This part carries a 750 W servo in line with a ball screw and keeps the two shafts true to each other. The screw's axis is the datum.
- Servo: flange 80 square, pilot Ø70 × 3, four M5 screws on a 45 radius at 45°.
- Bearing block: centring seat Ø48, 4 deep, and four M5 threads on a 29 radius at 45°.
- An end plate, 10 thick with a Ø49 hole, lies between this part and the block.
- The servo goes on with the shaft coupling, Ø40, already on its shaft. The coupling must pass through.
- Nothing may stand between servo flange and plate.
- Torque up to 7 N m, reversing; servo mass 3.6 kg, overhanging.
- Workshop air. We build 300 a year.

Alignment decides the shape: one spigot and one pilot recess on the same axis, milled in a single piece of 6061 and anodised.

The Ø47.96 spigot is 13 long. It passes the 10 mm end plate freely and enters the block's Ø48 seat by 3, with 0.04 of play. On the other side a Ø70 recess, 3.5 deep, takes the 3 mm pilot, so the servo seats on its flange. A Ø44 bore leaves 2 mm round the coupling and a wall of about 2 mm in the spigot, which only centres.

The plate is 12 thick, 96 wide and 80 high. The four screws into the block are sunk in the recess floor, where the servo covers them, with 3.5 mm left under their heads. The servo's own four M5 threads lie outside the recess and run through the full 12 mm.

The model, in build123d:

```python
"""Motor plate."""

from dataclasses import dataclass
from math import cos, radians, sin, tan
from build123d import *

PITCH = {2.5: 0.45, 3: 0.5, 4: 0.7, 5: 0.8, 6: 1, 8: 1.25, 10: 1.5}  # ISO 261 coarse
CLEAR = {3: 3.4, 4: 4.5, 5: 5.5, 6: 6.6, 8: 9, 10: 11}  # ISO 273 medium
SINK = {3: 6, 4: 8, 5: 9.5, 6: 11, 8: 14, 10: 17.5}  # counterbores for ISO 4762
DOWEL_SLOT = 1  # where a pilot or a first dowel locates a piece, the dowel that clocks it stands in a slot, so much longer than wide
LEAD_IN = 0.5


@dataclass(frozen=True)
class Holes:
    """Like holes that enter a face at its spots. sink is a counterbore: diameter and depth."""

    face: Plane
    spots: list
    d: float
    depth: float
    kind: str = "drilled"
    through: bool = False
    sink: tuple = None
    fine: float = None
    pointed: bool = False
    slotted: bool = False

    pitch = property(lambda h: h.fine or PITCH[h.d])
    core = property(lambda h: round({"tapped": h.d - (h.fine or PITCH.get(h.d, 0)) + 0.01, "reamed": h.d - 0.2}.get(h.kind, h.d), 1))
    run_out = property(lambda h: 0 if h.through or h.kind == "drilled" else 1.6 * h.pitch if h.kind == "tapped" else 0.7)


END_PLATE_T = 10
COUPLING_BORE = 44
MOTOR_PLATE = (96, 80, 12)
MOTOR_PLATE_BOLT_R = 29
MOTOR_SPIGOT = (48, END_PLATE_T + 3)
SPIGOT_PLAY = 0.04
SERVO_PILOT = (70, 3)
SERVO_BOLT_R = 45
DOWN = (Align.CENTER, Align.CENTER, Align.MAX)


def polar(r, angles):
    return [(r * cos(radians(a)), r * sin(radians(a))) for a in angles]


def spaced(count):
    """Even angles that straddle the x axis."""
    return [(k + 0.5) * 360 / count for k in range(count)]


def facing(way, at):
    """A face that looks along an axis. Its own x and y are the two other coordinates; the first is negated on -z, +y and -x."""
    axis, sign = "xyz".index(way[1]), int(way[0] + "1")
    normal = Vector(*(float(k == axis) for k in range(3)))
    return Plane(normal * at, [(0, sign, 0), (-sign, 0, 0), (sign, 0, 0)][axis], normal * sign)


def sunk(face, spots, d, depth, sink):
    """Counterbored clearance holes."""
    return Holes(face, spots, CLEAR[d], depth, through=True, sink=(SINK[d], sink))


def dowel_slot(spots, d):
    """The last hole, drawn out along its line to the other one, or to the pilot on the axis."""
    locating, clocking = map(Vector, [(0, 0), *spots][-2:])
    with BuildSketch() as slot:
        SlotCenterPoint(clocking, clocking + (clocking - locating).normalized() * DOWEL_SLOT / 2, d)
    return slot.face()


def drill(groups):
    for h in groups:
        with Locations(h.face), Locations(*h.spots):
            Hole(h.d / 2, h.depth)
            if h.run_out:
                Hole(h.core / 2, h.depth + h.run_out)
            if h.sink:
                Hole(h.sink[0] / 2, h.sink[1])
            if h.pointed:
                with Locations((0, 0, -h.depth)):
                    Cone(0, h.d / 2, 0.3 * h.d, align=DOWN, mode=Mode.SUBTRACT)
        if h.slotted:
            extrude(h.face * dowel_slot(h.spots, h.d), h.depth, -h.face.z_dir, mode=Mode.SUBTRACT)


def eased(corners):
    """An outline as (point, radius of the arc that leads to it). A third number chamfers a corner; a negative one rounds it."""
    path = []
    for before, corner, after in zip(corners[-1:] + corners[:-1], corners, corners[1:] + corners[:1]):
        point, size = Vector(corner[:2]), corner[2] if len(corner) > 2 else 0
        if not size:
            path.append((point, 0))
            continue
        back, ahead = (Vector(before[:2]) - point).normalized(), (Vector(after[:2]) - point).normalized()
        reach = size if size > 0 else -size / tan(radians(back.get_angle(ahead)) / 2)
        radius = 0 if size > 0 else size if back.cross(ahead).Z < 0 else -size
        path += [(point + back * reach, 0), (point + ahead * reach, radius)]
    return path


def outline(corners, plane=Plane.XZ):
    path = eased(corners)
    with BuildSketch(plane) as sketch:
        with BuildLine():
            for (start, _), (end, radius) in zip(path[-1:] + path, path):
                if radius:
                    RadiusArc(start, end, radius)
                elif (end - start).length > 1e-6:
                    Line(start, end)
        make_face()
    return sketch.sketch


def motor_plate_holes():
    thick, floor = MOTOR_PLATE[2], MOTOR_PLATE[2] - SERVO_PILOT[1] - 0.5
    return [Holes(facing("+z", thick), polar(SERVO_BOLT_R, spaced(4)), 5, thick, "tapped", True),
            sunk(facing("+z", floor), polar(MOTOR_PLATE_BOLT_R, spaced(4)), 5, floor, 5)]


with BuildPart() as plate:
    with BuildSketch():
        RectangleRounded(*MOTOR_PLATE[:2], 4)
    extrude(amount=MOTOR_PLATE[2])
    spigot = (MOTOR_SPIGOT[0] - SPIGOT_PLAY) / 2
    revolve(outline([(0, 0), (0, -MOTOR_SPIGOT[1]), (spigot, -MOTOR_SPIGOT[1], LEAD_IN), (spigot, 0)]), Axis.Z)
    with Locations((0, 0, MOTOR_PLATE[2])):
        CounterBoreHole(COUPLING_BORE / 2, SERVO_PILOT[0] / 2, SERVO_PILOT[1] + 0.5)
    drill(motor_plate_holes())

result = plate.part
```
